One upright of a camera tilt gimbal; it holds the motor. Distances are from the tilt axis, depths inward from the arm's outer face, in millimetres.

- Motor: a 6.98 spigot enters from inside, its end at depth 1.9, its collar seated at 3.4. A 20 mm drum, open with a 19 mm bore, turns from depth 3.1 inward; the windings inside it start at 3.4. Three leads, 1.5 apart, pass 4 behind, 4.7 above, in flattened silicone sleeving that needs a slot 1.6 × 4.6.
- Sensor board at depth 1.4, on M1.4 screws 5.5 above and below. A cover, 18.5 round and 15.5 high behind, reaches in to 1.4, and with a flap at its rear end to 2.45; its screw is 6 ahead. A flat cable leaves rearward.
- Base, its posts ending 8.5 below and its plate 10.5 below: M1.4 screw 12.2 behind, 0.95 pin 16.4 behind, both at depth 6.1.
- Controller 17.7 behind: M1.4 screws 6.5 above and below, depth 6.1.
- Crossbar, 2.8 × 3, centred 15.9 behind and 3.2 below, ending at depth 5.3; screwed from outside.
- Loads: 1.1 N across the axis, 2 N along it, and 5 mN m from the motor. A hand that turns the camera with 0.3 N m against its stop, on the other upright, puts 4.7 N across the axis here.
- 1,500 yearly.

The loads are small; the crowd of interfaces on two faces decides the shape. At 1,500 a year I mill it from 6061-T6 from both faces, then drill and tap the rear and underside in a jig.

Round the motor the plate is 2.75 mm thick, which leaves 0.35 mm to the drum. The outside is pocketed 1.4 mm for the cover's skirt and 1.9 mm for the sensor board's parts, so the floor is 0.85 mm at its thinnest there. An 8.6 mm hub on the inner face lengthens the spigot's seat to 1.5 mm. A 0.35 mm raised land does the same for the three small threads, giving 1.7 mm.

Behind the drum the arm steps out to 5.3 mm, where the crossbar ends, and to 7.35 mm in the posts that take the controller and base screws. A channel 4.5 mm deep lets the flat cable out and gives the crossbar's screw its seat.

The model, in build123d:

```python
"""Motor arm: x forward and y up from the tilt axis, z inward from the outer face.

ARM_X and POST_X are measured from the gimbal's middle; AXIS_Y, POST_Y and BOSS_Y forward from the arm's rear face.
"""

from math import cos, radians, sin, tan
from build123d import *

AXIS_Y = 17.7
DRUM_D = 20
LEAD_IN = 0.2  # chamfer at seats and spigots
SCREW_D, SCREW_PITCH, SCREW_CLEAR = 1.4, 0.3, 1.5
TAP_DEEP = 2.7  # full thread in blind holes
DRILL_DEEP = 3.2
POST_X = 14.4
POST_Y = 1.3
PIN_D = 1.2
PIN_DEEP = 0.45
BOSS_Y = 5.5
ARM_X, ARM_H, ARM_T, ARM_BLEND, ARM_EDGE = -20.5, 17, 2.75, 3, 0.25
STEP_BACK, STEP_T, BLOCK_BACK, ARM_W = 10.3, 5.3, 14.5, 7.35
CORNER_W = 1  # 30 degree chamfer at the rear corner
RIM, LEDGE, LEDGE_DEEP, FLOOR_DEEP = 0.65, 0.6, 1.4, 1.9
CHANNEL_DEEP, CHANNEL_BACK = 4.5, 11
CUTTER_R = 0.8  # inside corners of the small pockets
HUB_D, HUB_H = 8.6, 0.65
LAND_D, LAND_H = 15, 0.35  # lengthens the three threads
PAD_D = 3
ANGLE_SCREWS = [(0, 5.5), (0, -5.5)]
COVER_SCREW = 6
LEAD_R = 6.2
LEAD_ANGLE = 130
LEAD_SLOT = (1.6, 4.6)
BRIDGE_W = 2.8
BRIDGE_H = 3
BRIDGE_DROP = 3.2
BRIDGE_BACK = BLOCK_BACK + BRIDGE_W / 2
SEAT_TOP, SEAT_BOTTOM = -BRIDGE_DROP + BRIDGE_H / 2, -BRIDGE_DROP - BRIDGE_H / 2
STATOR_BORE = 7
BOARD_HOLE_Y = 6.5
LOW = (Align.CENTER, Align.CENTER, Align.MIN)
HIGH = (Align.CENTER, Align.CENTER, Align.MAX)


def polar(r, angle):
    return r * cos(radians(angle)), r * sin(radians(angle))


def span(x0, x1, y0, y1, radius=0):
    """A rectangle between its edges."""
    with BuildSketch(mode=Mode.PRIVATE) as sketch:
        with Locations(((x0 + x1) / 2, (y0 + y1) / 2)):
            Rectangle(x1 - x0, y1 - y0)
        if radius:
            fillet(sketch.vertices(), radius)
    return sketch.sketch


def keyhole(d, h, back, blend=0):
    """A circle about the axis with a parallel tail behind it."""
    with BuildSketch(mode=Mode.PRIVATE) as sketch:
        Circle(d / 2)
        add(span(-back, 0, -h / 2, h / 2))
        if blend:
            fillet(sketch.vertices().filter_by(lambda v: -back + 1 < v.X < -1), blend)
    return sketch.sketch


def hole_at(place, along, d, deep):
    """A blind hole from a point on a face."""
    with BuildPart(Plane(place, z_dir=along), mode=Mode.PRIVATE) as hole:
        Cylinder(d / 2, deep, align=LOW)
    return hole.part


def tapped_at(place, along):
    """An M1.4 hole: the thread, and the drill's run beyond it. It is blind, but for the upper board screw's, which opens at the post's front."""
    with BuildPart(mode=Mode.PRIVATE) as hole:
        add(hole_at(place, along, SCREW_D, TAP_DEEP))
        add(hole_at(place, along, SCREW_D - SCREW_PITCH, DRILL_DEEP))
    return hole.part


def arm_holes(z):
    """Where an arm takes the two board screws, the base screw and the base's pin: (place, direction)."""
    board = [((-AXIS_Y, y, z), (1, 0, 0)) for y in (BOARD_HOLE_Y, -BOARD_HOLE_Y)]
    return board + [((BOSS_Y - AXIS_Y, -ARM_H / 2, z), (0, 1, 0))], ((POST_Y - AXIS_Y, -ARM_H / 2, z), (0, 1, 0))


def motor_arm_outline():
    return keyhole(DRUM_D, ARM_H, AXIS_Y, ARM_BLEND)


def cover_pocket():
    """The seat of the cover's skirt, open at the rear."""
    return keyhole(DRUM_D - 2 * RIM, ARM_H - 2 * RIM, AXIS_Y + 2, ARM_BLEND + RIM)


def board_pocket():
    """Inside the ledge, round the pads of the angle board and the cover."""
    inset = 2 * (RIM + LEDGE)
    with BuildSketch(mode=Mode.PRIVATE) as sketch:
        add(keyhole(DRUM_D - inset, ARM_H - inset, AXIS_Y + 2, ARM_BLEND + RIM + LEDGE))
        for x, y in (*ANGLE_SCREWS, (COVER_SCREW, 0)):
            with Locations((2 * x, 2 * y)):
                SlotCenterToCenter(2 * abs(x + y), PAD_D, rotation=90 * (x == 0), mode=Mode.SUBTRACT)
        fillet(sketch.vertices().filter_by(lambda v: v.X > -PAD_D and abs(Vector(v).length - (DRUM_D - inset) / 2) < 0.01), CUTTER_R)
    return sketch.sketch


def channel():
    """The flat cable's way out at the rear; it stops short of the base screw."""
    top, step = ARM_H / 2 - RIM, -BLOCK_BACK + 0.4
    with BuildSketch(mode=Mode.PRIVATE) as sketch:
        Polygon((-AXIS_Y - 2, -top), (step, -top), (step, SEAT_BOTTOM), (-CHANNEL_BACK, SEAT_BOTTOM), (-CHANNEL_BACK, top), (-AXIS_Y - 2, top), align=None)
        fillet(sketch.vertices().filter_by(lambda v: v.X > -AXIS_Y and (abs(v.Y) > top - 0.1 or v.X > step + 0.1)), 1.3)
    return sketch.sketch


def land():
    with BuildSketch(mode=Mode.PRIVATE) as sketch:
        Circle(LAND_D / 2)
        add(span(-LAND_D, -HUB_D / 2 - 0.2, -LAND_D, LAND_D), mode=Mode.SUBTRACT)
    return sketch.sketch


def lead_slot(more=0):
    with BuildSketch(mode=Mode.PRIVATE) as sketch:
        with Locations(polar(LEAD_R, LEAD_ANGLE)):
            SlotOverall(LEAD_SLOT[1] + more, LEAD_SLOT[0] + more, rotation=LEAD_ANGLE + 90)
    return sketch.sketch


with BuildPart() as arm:
    extrude(motor_arm_outline(), amount=ARM_T)
    chamfer(arm.edges().group_by(Axis.Z)[0].filter_by(lambda e: e.center().X > -AXIS_Y + 0.1), ARM_EDGE)
    with BuildSketch(Plane.XY.offset(ARM_T)):
        Circle(HUB_D / 2)
    extrude(amount=HUB_H)
    extrude(land().moved(Pos(Z=ARM_T)), amount=LAND_H, dir=(0, 0, 1))
    extrude(span(-AXIS_Y, -STEP_BACK, -ARM_H / 2, ARM_H / 2).moved(Pos(Z=ARM_T)), amount=STEP_T - ARM_T)
    # Board posts above and below the bridge's seat; the lower one runs on over the base screw
    with BuildSketch(Plane.XY.offset(STEP_T)):
        add(span(-AXIS_Y, -BLOCK_BACK, SEAT_TOP, ARM_H / 2))
        add(span(-AXIS_Y, -STEP_BACK, -ARM_H / 2, SEAT_BOTTOM))
    extrude(amount=ARM_W - STEP_T)
    with BuildSketch(Plane.XZ):
        Polygon((-AXIS_Y, 0), (-AXIS_Y + CORNER_W * tan(radians(30)), 0), (-AXIS_Y, CORNER_W), align=None)
    extrude(amount=ARM_H, both=True, mode=Mode.SUBTRACT)
    for pocket, deep in ((cover_pocket(), LEDGE_DEEP), (board_pocket(), FLOOR_DEEP), (channel(), CHANNEL_DEEP)):
        extrude(pocket, amount=deep, dir=(0, 0, 1), mode=Mode.SUBTRACT)
    with BuildSketch():
        Circle(STATOR_BORE / 2)
        with Locations(*ANGLE_SCREWS, (COVER_SCREW, 0)):
            Circle(SCREW_D / 2)
        add(lead_slot())
        with Locations((-BRIDGE_BACK, -BRIDGE_DROP)):
            Circle(SCREW_CLEAR / 2)
    extrude(amount=ARM_W, mode=Mode.SUBTRACT)
    with Locations((0, 0, ARM_T + HUB_H)):
        Cone(STATOR_BORE / 2, STATOR_BORE / 2 + LEAD_IN, LEAD_IN, align=HIGH, mode=Mode.SUBTRACT)
    screws, pin = arm_holes(-POST_X - ARM_X)
    add([*(tapped_at(*hole) for hole in screws), hole_at(*pin, PIN_D, PIN_DEEP)], mode=Mode.SUBTRACT)

result = arm.part
```
